Between the copper and the steel of each stator slot in a 460 V motor there must be insulation that holds back little of the coils' heat. A slot is 76 mm long and lies between two teeth with parallel flanks 7.5 mm wide, 30 degrees apart; measured from the motor's axis it runs from the tooth tips at 27.8 mm to the yoke, whose two flats, each square to a tooth, lie at 48.5 mm and meet at 50.2 mm in the slot's middle, with 0.75 mm corners. Its 3.2 mm opening must stay free for a winding needle. Moulded sleeves enter 6 mm from each end afterwards and need 0.1 mm of play. The coils may reach 150 °C and are potted in epoxy. With twelve slots a motor, 72,000 pieces are needed each year.

I use one strip of aramid paper card, 0.25 mm thick, which bears the heat and takes up epoxy. A moulded lining over the full length would need walls of about 1 mm, which hold back more heat.

The strip is cut to length and folded hot over a form of the slot. It runs from one tooth tip round the yoke to the other, so both flanks and the undersides of the tips are covered, all but the last 0.3 mm beside the opening. The strip's two long edges are cut square to the sloping undersides: if they reached the tips, they would lean 0.115 mm into the opening from each side and leave 2.97 mm of the 3.2 mm. Stopping 0.3 mm short, they stand 3.5 mm apart, and the needle has the whole opening. The epoxy covers the steel that this bares, 3 mm from the nearest copper. Its outer corners match the slot's 0.75 mm, and the paper springs open against the steel, so it stays put until the sleeves go in.

The length is the stack's own 76 mm. It needs no cuffs at the ends, because the sleeves lap 6 mm inside it and lengthen the path from copper to steel there.

The model, in OpenSCAD:

```openscad
// Slot liner.

$fn = 96;

TEETH = 12;
SHEETS = 152;
SHEET_T = 0.5;
STACK_L = SHEETS * SHEET_T;
TOOTH_W = 7.5;
SHOE_AT = 29;
YOKE_AT = 48.5;
SLOT_GAP = 3.2;
TIP_AT = 27.8;
SLOT_R = 0.75;
LINER_T = 0.25;
LINER_SHORT = 0.3;  // the long edges stop short of the tooth tips, to leave the slot's opening free

pitch = 180 / TEETH;
tip = [SLOT_GAP / 2, TIP_AT];
shoe = polar(SHOE_AT, 90 - pitch, TOOTH_W / 2);
yoke = polar(YOKE_AT, 90 - pitch, TOOTH_W / 2);

// The point r out along a ray, and across to its left.
function polar(r, angle, across = 0) =
    [r * cos(angle) - across * sin(angle), r * sin(angle) + across * cos(angle)];

function flip(p) = [-p.x, p.y];

// A slot about +y, from one tooth's tip round to the next.
module slot_wall() {
    offset(r = SLOT_R) offset(delta = -SLOT_R)
        polygon([
            tip, shoe, yoke,
            [0, YOKE_AT / cos(pitch)],
            flip(yoke), flip(shoe), flip(tip)
        ]);
}

// The slot's opening, with ends square to the undersides of the shoes.
module opening() {
    along = (shoe - tip) / norm(shoe - tip);
    inward = [-along.y, along.x];
    // Where the liner ends on the way from a tooth's tip to the corner under its shoe.
    end = tip + along * LINER_SHORT;
    low = end - inward * 2 * LINER_T;
    high = end + inward * 2 * LINER_T;
    polygon([low, high, flip(high), flip(low)]);
}

// Against a slot's wall, from just short of one tip to just short of the other.
module liner_section() {
    difference() {
        slot_wall();
        offset(delta = -LINER_T) slot_wall();
        opening();
    }
}

// One fold of paper over the stack's whole length, in the slot along +y.
module slot_liner() {
    linear_extrude(height = STACK_L, center = true)
        liner_section();
}

slot_liner();
```
